Customers connect their vacuum pump to our oven by rubber hose. We need the adapter from the oven's flange to that hose, 400 a year.

Datum: the sealing face of the flange joint.

- Oven side: KF16 to ISO 2861, 30 outside, with a recess of 17.2 x 2.5 for the centring ring and a 15° back for the clamp.
- The hinged clamp reaches 6 mm past the datum, with a bore of 22 round the adapter.
- Hose side: vacuum hose of 10 mm bore, pushed on by hand. It must not slip off when tugged.
- The oven's own pipe has a bore of 9; don't narrow it.

It carries vacuum, water and solvent vapour, indoors, near room temperature. The customer may remove it and clamp his own pipe to the flange.

Everything on this adapter is round, so it is turned complete from 316L bar, which stands the vapours and needs only passivating.

The flange end follows the standard. Behind its taper, the body stays 20 in diameter up to 8 mm from the face, which clears the clamp's 22 mm bore and backs the flange.

The tail is 11 mm outside with a 9 mm bore. That matches the oven's pipe, leaves a 1 mm wall, and stretches the 10 mm hose so that it grips. Three teeth, 12.5 across and 6.6 apart, slope toward the tip and are steep toward the flange: the hose slides on, but a pull drives the edges into the rubber. The first tooth stands 12 mm from the face, clear of the clamp. The last tooth slopes on down to 9.8 mm at the tip, with the outer edge rounded by 0.2, so that the hose is easy to start by hand; a square tip of 10.6 mm would be 0.6 wider than the hose's bore, and the hose would butt against it. That leaves a 0.4 mm wall at the tip and keeps the 9 mm bore. Overall length is 31.8 mm.

CAD program (CadQuery, mm):

```python
"""Pump nozzle."""

import math
import cadquery as cq

KF16 = (30, 17.2, 20, 16)
KF_RIM = 3
KF_RECESS = 2.5
KF_TAPER = 15
PUMP_TAIL = 11
BARB_ROOT = 1.1
TIP_ROUND = 0.2


def turned(*outline):
    """A solid of revolution about z, from an outline of (diameter, z)."""
    return (
        cq.Workplane("XZ")
        .polyline([(d / 2, z) for d, z in outline])
        .close()
        .revolve(360, (0, 0, 0), (0, 1, 0))
    )


def kf_face(size):
    """The outline of a KF flange with its face on z = 0, from the floor of its recess round to its tube."""
    outside, recess, tube, _ = size
    return [(recess, KF_RECESS), (recess, 0), (outside, 0), (outside, KF_RIM), (tube, KF_RIM + (outside - tube) / 2 * math.tan(math.radians(KF_TAPER)))]


def hose_tail(hose, root, first):
    """Outline of a tail with three teeth, from its root round to its bore."""
    step, outline = hose * 0.6, [(hose, root)]
    for z in (first, first + step, first + 2 * step):
        outline += [(hose, z), (hose + 1.5, z), (hose + 1.5, z + 0.5), (hose, z + step - BARB_ROOT)]
    return outline[:-1] + [(hose - 1.2, first + 3 * step), (hose - 2, first + 3 * step)]  # the tip enters the unstretched hose


nozzle = turned((PUMP_TAIL - 2, KF_RECESS), *kf_face(KF16), (KF16[2], 8), *hose_tail(PUMP_TAIL, 8, 12))
result = nozzle.faces(">Z").edges(cq.selectors.RadiusNthSelector(-1)).fillet(TIP_ROUND)  # the tip's outer edge
```
